A motor's holding brake grips a thin disc. This piece ties that disc to the shaft while letting it slide along. Datum: the rear face of the shaft's tail bearing, with positions measured rearward.

- Shaft: 8 mm, with a flat 0.5 mm deep and 6 mm long, centred at 15.7.
- Bearing: inner ring 11.5 mm across. The piece takes its axial position from it.
- Disc: hexagonal hole, 16.1 mm across flats, from 13.8 to 16.8. It is slid on from the rear.
- A shield with a 15 mm bore surrounds the shaft up to 10.7.
- A fixed magnet body begins at 20.7.
- Torque: 0.52 N m, both ways, at up to 3,000 rpm.
- Must come off for motor repairs.
- 400 a year.

The disc's hole calls for a 16 mm hexagon, and free-cutting steel is sold as hexagon bar in that size. The piece is therefore turned from bar, and the flats that the disc slides on need no milling.

The hexagon is 8 mm long, from 11.7 to 19.7, so it reaches past the disc on both sides and stays 1 mm clear of shield and magnet body. Its rear end is bevelled to 15 mm, which guides the disc on.

In front, a neck 11 mm across and 11.7 mm long passes through the shield and stops on the bearing's inner ring. That sets the position without measuring.

An M3 set screw through one flat presses on the shaft's flat at 15.7. The wall there is 4 mm, enough for eight turns of thread. A loosened screw frees the hub from its 8.01 mm bore fit.

The part in build123d (millimetres):

```python
"""Brake hub. z = 0 is the hexagon's rear end, at 19.7 from the brief's datum; z points forward, to the bearing, which the neck meets at z = 19.7."""

import math
from build123d import *

H7 = 0.01
B608 = (8, 22, 7, 12.5, 13)
HUB_AF = 16
HUB_L = 8
HUB_NECK_D = 11
HUB_NECK_L = 11.7
HUB_SCREW_ANGLE = 90
HUB = ([(HUB_NECK_D, HUB_L + HUB_NECK_L, 0.3), (HUB_NECK_D, HUB_L), (HUB_AF + 1, HUB_L), (HUB_AF + 3, HUB_L - 0.6), (HUB_AF + 3, 1.2), (HUB_AF - 1, 0)],
       [(B608[0] + H7, HUB_L + HUB_NECK_L, 0.3), (B608[0] + H7, 0, 0.3)])
ENCODER_D = 79
OUTWARD = Rot(0, 90, 0)


def chamfered(outline, before, after):
    """The outline with its chamfers as points; before and after are the diameters at which its end faces stop."""
    corners = [(before, outline[0][1]), *outline, (after, outline[-1][1])]
    points = []
    for last, corner, following in zip(corners, corners[1:], corners[2:]):
        d, z = corner[:2]
        for other in (last, following) if len(corner) > 2 else ():
            share = corner[2] / math.hypot((other[0] - d) / 2, other[1] - z)
            points.append((d + (other[0] - d) * share, z + (other[1] - z) * share))
        if len(corner) == 2:
            points.append((d, z))
    return points


def contours(turned):
    outside, inside = turned
    return chamfered(outside, 0, 0), chamfered(inside, 2 * ENCODER_D, 2 * ENCODER_D) if inside else []


def half_section(turned):
    outside, inside = contours(turned)
    back = ([] if inside and inside[-1][0] else [(0, outside[-1][1])]) + (inside[::-1] or [(0, outside[0][1])])
    with BuildSketch(Plane.XZ) as section:
        with BuildLine():
            Polyline([(d / 2, z) for d, z in outside + back], close=True)
        make_face()
    return section.sketch


def radial(count, radius, z, first=0):
    return [Rot(0, 0, first + 360 * k / count) * Pos(radius, 0, z) * OUTWARD for k in range(count)]


with BuildPart() as hub:
    revolve(half_section(HUB), Axis.Z)
    with BuildSketch():
        RegularPolygon(HUB_AF / 2, 6, major_radius=False)
    extrude(amount=HUB_L + HUB_NECK_L, mode=Mode.INTERSECT)
    with Locations(radial(1, HUB_AF / 2, HUB_L / 2, HUB_SCREW_ANGLE)):
        Hole(3 / 2, HUB_AF / 2)

result = hub.part
```
